- Shuts a socket lid and presses its seal, from inside the hinge.
- Datum: hinge axis; x to the right from the lid's middle, seen from behind; forward is toward the user.
- Inside it: a pin of 6.1 mm. Left of x −10.6 the pin is 10.4 mm, with a free sector beyond radius 3.2 mm for a wire to pass.
- Round it: a chamber in the lid, 10.1 mm bore, closed at x 12.1 and open to the left.
- Fixed end: a housing pad 11.3 mm below the axis, starting 8 mm behind it, at x −13.35.
- Moving end: a ledge in the lid, 4.9 mm below the axis, running 14 mm forward.
- The lid turns 152°. Torque: at least 100 N mm shut, no more than 900 N mm open.
- Damp air. 50,000 a year.

The chamber leaves about 2 mm between pin and wall, for wire and clearance together. Wire of 1.4 mm on an 8.4 mm mean diameter is 9.8 mm outside and 7.0 mm inside, so it still clears the pin when winding tightens it.

About 15 turns fill the length. With the legs counted, the rate is about 1.68 N mm per degree. Winding it 75° for the shut lid gives 126 N mm; 152° more gives 383 N mm. The nominal stress is then 32 × 383 / (π × 1.4³) = 1,420 MPa, about two-thirds of the strength of high-tensile spring wire.

A steep part turn of 70° carries the wire past the thick end of the pin to the housing's leg. That leg slants 30° to reach its pad; the lid's leg is straight and 13.5 mm long. The spring is coiled on a wire former from wire already zinc-coated against damp, then stress-relieved. It is not plated after coiling: that lets hydrogen into such hard steel, and the spring could snap.

The model, in CadQuery:

```python
"""Lid spring, drawn as it sits in the shut lid, already wound 75 degrees.

Coil it to its free shape: with the housing's leg as drawn, the lid's leg
points 75 degrees below forward, and the mean diameter is 8.5 mm.
"""

from math import cos, radians, sin
import cadquery as cq

HINGE_Z = 45.3
SEAT_Z = 34.0  # pad under the spring's leg
WIRE_D, COIL_R, COIL_PITCH, COILS = 1.4, 4.2, 1.43, 15
LEG_SLANT = 30.0
LID_LEG = 13.5
LEG_X, COIL_X, OPEN_ANGLE = -13.35, -9.8, 70.0  # an open part turn leads from the housing's leg past the journal
COIL_ANGLE = 360 * COILS - LEG_SLANT - OPEN_ANGLE
COIL_L = COIL_PITCH * COIL_ANGLE / 360
OPEN_PITCH = (COIL_X - LEG_X) * 360 / OPEN_ANGLE
HOUSING_LEG = (HINGE_Z - SEAT_Z - (COIL_R + WIRE_D / 2) * cos(radians(LEG_SLANT))) / sin(radians(LEG_SLANT))


def turns(pitch, length, x, angle):
    """Wire wound about the x axis, from x on, starting at an angle from +y."""
    helix = cq.Wire.makeHelix(pitch, length, COIL_R)
    wound = cq.Workplane("ZX", origin=(COIL_R, 0, 0)).circle(WIRE_D / 2).sweep(helix, isFrenet=True)
    place = cq.Location(cq.Plane.named("YZ", (x, 0, 0))) * cq.Location((0, 0, 0), (0, 0, 1), angle)
    return cq.Workplane(obj=wound.val().moved(place))


slant = radians(LEG_SLANT)
housing_leg = (
    cq.Workplane(
        cq.Plane(
            origin=(LEG_X, COIL_R * sin(slant), -COIL_R * cos(slant)),
            xDir=(1, 0, 0),
            normal=(0, -cos(slant), -sin(slant)),
        )
    )
    .circle(WIRE_D / 2)
    .extrude(HOUSING_LEG)
)
lead = turns(OPEN_PITCH, COIL_X - LEG_X, LEG_X, LEG_SLANT - 90)
coil = turns(COIL_PITCH, COIL_L, COIL_X, LEG_SLANT - 90 + OPEN_ANGLE)
lid_leg = cq.Workplane("XZ", origin=(COIL_X + COIL_L, 0, -COIL_R)).circle(WIRE_D / 2).extrude(-LID_LEG)

result = housing_leg.union(lead, tol=1e-3).union(coil, tol=1e-3).union(lid_leg, tol=1e-3)
```
